- Holds one SK40 tool holder upright in a steel deck and protects its ground taper.
- Datum: the deck's top face, on the hole's axis.
- Deck: 2.5 mm thick, 51.84 mm hole after coating. Two 3.34 mm holes lie opposite each other on a 62 mm circle.
- Holder: 7:24 taper, 44.45 mm at the gauge line, 68.4 mm long, with a pull stud up to 35 mm beyond it (collar 23 mm). Its gripper flange is 63.55 mm across, with the underside 3.2 mm above the gauge line.
- Bench: 107 mm below the datum along the axis, tilted 7.5 degrees. The stud must clear it.
- Loads: a 3 kg tool; a 6 N m sideways knock. The tool must lift out with 10 N above its weight at most, and the socket must stay put.
- Oil, coolant and grit, which must not collect.
- Quantity: 15,000 a year.

A 7:24 cone can wedge, so the holder's flange lands on a flat face 4 mm above the deck, and the bore keeps 0.4 mm of play on the taper. The sleeve guides the taper down to 46 mm below the deck's top face and is open there for grit and the stud.

Polypropylene won't mark a ground taper and resists oil. At 15,000 a year it is injection moulded: 3 mm sleeve wall, 1 degree of draft on rim and collar, while the cone draws by itself.

The 75 mm flange spreads a knock over the deck. Two 3.2 mm blind rivets hold it, their 1.1 mm heads sunk in steps 1.5 mm deep, clear of the holder. Each step's edge is 4.5 mm from the rivet's axis to admit the riveter's 9 mm nose. A 51.5 mm collar centres the socket and backs up the rivets against side loads. Its root radius is sunk into the flange, clear of the hole's edge, so the flange sits flat on the deck.

Round pockets for the rivet heads would miss one need: they are closed all round, and a tilt of 7.5 degrees doesn't empty them, so coolant and grit would collect up to 1.5 mm deep around the heads. Each rivet therefore sits in a flat step, from a straight edge 26.5 mm off the axis and square to the rivets' line, out to the rim. The rivets' line lies at 45 degrees to the deck's slope, so each step drains along its edge to the rim, away from the bore and the taper, whichever way round the socket is riveted. Round the mouth, 3 mm of flat face is left at the narrowest for the holder's flange to land on.

The part in CadQuery (millimetres):

```python
"""Socket. The flange's underside is z = 0. The bore is the SK40 cone with play, and nearly straight above the gauge line."""

from math import radians, tan
import cadquery as cq

DECK_HOLE = 52
GAUGE_D = 44.45
TAPER = 7 / 24
FLANGE_D, FLANGE_T, FLANGE_R = 75, 4, 1
STEP_EDGE, STEP_DEPTH, STEP_R = 26.5, 1.5, 0.75  # sinks a rivet's head under the ring, takes the riveter's nose and drains at the rim
PLAY = 0.4  # on the taper's diameter
LEAD_IN = 1
SLEEVE_L, WALL = 46, 3  # open below: the taper's end and its stud hang out
COLLAR_D, COLLAR_H = DECK_HOLE - 0.5, 3  # a spigot in the coated deck hole, which takes the side knocks
ROOT_R = 0.75  # the collar's root radius is sunk into the flange, clear of the hole's edge
DRAFT = 1
RIVET_CIRCLE, RIVET_ANGLE = 62, -45
FLANGE_RIVET_HOLE = 3.4
RING_BACK = 3.2
GAUGE_Z = FLANGE_T - RING_BACK


def taper_r(depth):
    return (GAUGE_D - TAPER * depth) / 2


def bore_r(z):
    return taper_r(GAUGE_Z - z) + PLAY / 2


lean, blend = tan(radians(DRAFT)), 3 * COLLAR_H
mouth = bore_r(GAUGE_Z) + (RING_BACK - LEAD_IN) * lean
rim = (FLANGE_D / 2 - FLANGE_T * lean, FLANGE_T)

socket = (
    cq.Workplane("XZ")
    .moveTo(bore_r(-SLEEVE_L), -SLEEVE_L)
    .lineTo(bore_r(-SLEEVE_L) + WALL, -SLEEVE_L)
    .lineTo(bore_r(-blend) + WALL, -blend)
    .lineTo(COLLAR_D / 2 - COLLAR_H * lean, -COLLAR_H)
    .lineTo(COLLAR_D / 2, 0)
    .threePointArc((COLLAR_D / 2 + ROOT_R, ROOT_R), (COLLAR_D / 2 + 2 * ROOT_R, 0))
    .lineTo(FLANGE_D / 2, 0)
    .lineTo(*rim)
    .lineTo(mouth + LEAD_IN, FLANGE_T)
    .lineTo(mouth, FLANGE_T - LEAD_IN)
    .lineTo(bore_r(GAUGE_Z), GAUGE_Z)
    .close()
    .revolve(360, (0, 0, 0), (0, 1, 0))
    .faces(">Z").edges(cq.selectors.RadiusNthSelector(-1)).fillet(FLANGE_R)
)
# the rivets' steps, open to the rim
step = (
    cq.Workplane("XY", origin=(STEP_EDGE, 0, FLANGE_T - STEP_DEPTH))
    .box(FLANGE_D, FLANGE_D, FLANGE_T, centered=(False, True, False))
    .faces("<X").edges("<Z")
    .fillet(STEP_R)
    .rotate((0, 0, 0), (0, 0, 1), RIVET_ANGLE)
)
socket = socket.cut(step).cut(step.rotate((0, 0, 0), (0, 0, 1), 180))
socket = (
    socket.faces(">Z").workplane(origin=(0, 0, FLANGE_T))
    .polarArray(RIVET_CIRCLE / 2, RIVET_ANGLE, 360, 2)
    .hole(FLANGE_RIVET_HOLE)
)

result = socket
```
